To stop a 3 kg battery from lifting out when a hand truck is knocked or laid down, this part must snap over the battery's side rail by itself and let go under a thumb. Take the rail's top and the inner face of the right upright as datums. The rail's edge is 8 mm from that face and the battery's side 16 mm; the rail lies 6 to 12 mm behind the upright's centreline. The battery's body ends 27 mm above the rail's top. Two M4 threaded inserts sit in the upright 101 and 123 mm above the rail's top and 7 mm ahead of the centreline, with heads 0.8 mm proud. The upright is 38 mm deep. The rail runs in a guide on the upright, whose flared mouth ends 7 mm above the rail's top. Level with the rail's top, the mouth is open from 25 mm behind the centreline to 1 mm ahead of it, and its floor is 5.7 mm from the upright's face. The holding load is 30 N upward, outdoors. 1,000 are needed a year.

One leaf spring can be latch, spring and button together, with no pivot. I cut it from 0.8 mm stainless 301 spring strip, which also stands rain, and give it a single bend of 6.6° below the screws.

The leaf hangs down 91 mm and ends 0.6 mm above the rail. Its tip stands about 4 mm inside the rail's edge. Because it leans inward, a lifting rail pushes it towards the battery's side, not off the rail.

The battery or a thumb moves the tip about 4.6 mm to clear, which leaves its back about 1 mm off the guide's floor. Pushed at the tip, as by the battery, the stress is 3 × 190,000 × 0.8 × 4.6 / (2 × 91²), about 127 MPa. A thumb pushes at the pad, about 47 mm below the bend, and so bends the leaf harder for the same travel: 3 × 190,000 × 0.8 × 4.6 / (47 × (3 × 91 − 47)), about 200 MPa. Both are far below what spring strip takes.

The leaf is 11 mm wide. It widens to 32 mm for a thumb pad 33 to 57 mm above the rail, which is clear of the battery's top.

The part in FreeCAD (millimetres):

```python
"""Battery catch. x runs forward from the upright's centreline, y to the left and z up; the right upright's inner face is at y = -150 and the rail's top at z = 563. The pack's rail pushes the leaf aside on its way down; its tip then springs over the rail's top."""

import math

import FreeCAD as App
import Part
from FreeCAD import Vector

CLEAR = {3: 3.4, 4: 4.5, 5: 5.5, 6: 6.6, 8: 9}  # ISO 273 clearance holes
RIVET_NUTS = {4: (6, 9, 0.8, 8.7, 4.5), 6: (9, 13, 1.5, 13.7, 6.5)}  # hole, head, its height, length as set, thread
POST_D = 38
POST_W = 20
POST_OUT = 170
POST_IN = POST_OUT - POST_W
RIVET_X, RIVET_STAND = 7, RIVET_NUTS[4][2]  # the M4 rivet nuts sit ahead of the upright's centreline, with their heads proud of its face
BATTERY = Vector(-9, 398, 0)
RAIL_Y = (32, 165)
CATCH_T = 0.8
CATCH_R = 3.2
CATCH_ANGLE = 6.6
CATCH_X, CATCH_ROOT_Z, CATCH_SCREWS, CATCH_PAD = (-18, -7), 655, (664, 686), (596, 620)


def polar(r, angle):
    return Vector(r * math.cos(math.radians(angle)), r * math.sin(math.radians(angle)), 0)


def rounded(*corners):
    """A polygon of corners (x, y) or (x, y, radius)."""
    points = [Vector(c[0], c[1], 0) for c in corners]
    bends = []
    for i, c in enumerate(corners):
        p = points[i]
        if len(c) == 2:
            bends.append((p,))
            continue
        r = c[2]
        u = (points[i - 1] - p).normalize()
        v = (points[(i + 1) % len(points)] - p).normalize()
        half = u.getAngle(v) / 2
        middle = (u + v).normalize() * (r / math.sin(half) - r)
        bends.append((p + u * (r / math.tan(half)), p + middle, p + v * (r / math.tan(half))))
    edges = []
    for i, bend in enumerate(bends):
        edges.append(Part.makeLine(bends[i - 1][-1], bend[0]))
        if len(bend) == 3:
            edges.append(Part.Arc(*bend).toShape())
    return Part.Face(Part.Wire(edges))


CATCH_Y, CATCH_TIP_Z = RIVET_STAND - POST_IN, BATTERY.y + RAIL_Y[1] + 0.6


def catch_outline():
    """Seen from the side: the root with its screws, the leaf, and the thumb pad."""
    (rear, front), (low, high), reach, foot, top = CATCH_X, CATCH_PAD, RIVET_X + 7, CATCH_SCREWS[0] - 5, CATCH_SCREWS[1] + 6
    outline = rounded((rear, CATCH_TIP_Z, 1), (front, CATCH_TIP_Z, 1), (front, low, 3), (reach, low, 6), (reach, high, 6), (front, high, 3), (front, foot, 2), (reach, foot, 3), (reach, top, 3), (rear, top, 3))
    for z in CATCH_SCREWS:
        outline = outline.cut(Part.Face(Part.Wire(Part.makeCircle(CLEAR[4] / 2, Vector(RIVET_X, z, 0)))))
    return outline.Faces[0]


t, y, z, tip = CATCH_T, CATCH_Y, CATCH_ROOT_Z, Vector(CATCH_Y, CATCH_ROOT_Z, 0) + polar(100, CATCH_ANGLE - 90)
profile = rounded((y, z + 50), (y, z, CATCH_R + t), (tip.x, tip.y), (tip.x + t, tip.y), (y + t, z, CATCH_R), (y + t, z + 50))
profile.Placement = App.Placement(Vector(-2 * POST_D, 0, 0), App.Rotation(Vector(1, 1, 1), 120))
strip = profile.extrude(Vector(4 * POST_D, 0, 0))

outline = catch_outline()
outline.Placement = App.Placement(Vector(0, 0, 0), App.Rotation(Vector(1, 0, 0), 90))
catch = strip.common(outline.extrude(Vector(0, -POST_OUT, 0)))

result = catch
Part.show(result)
```
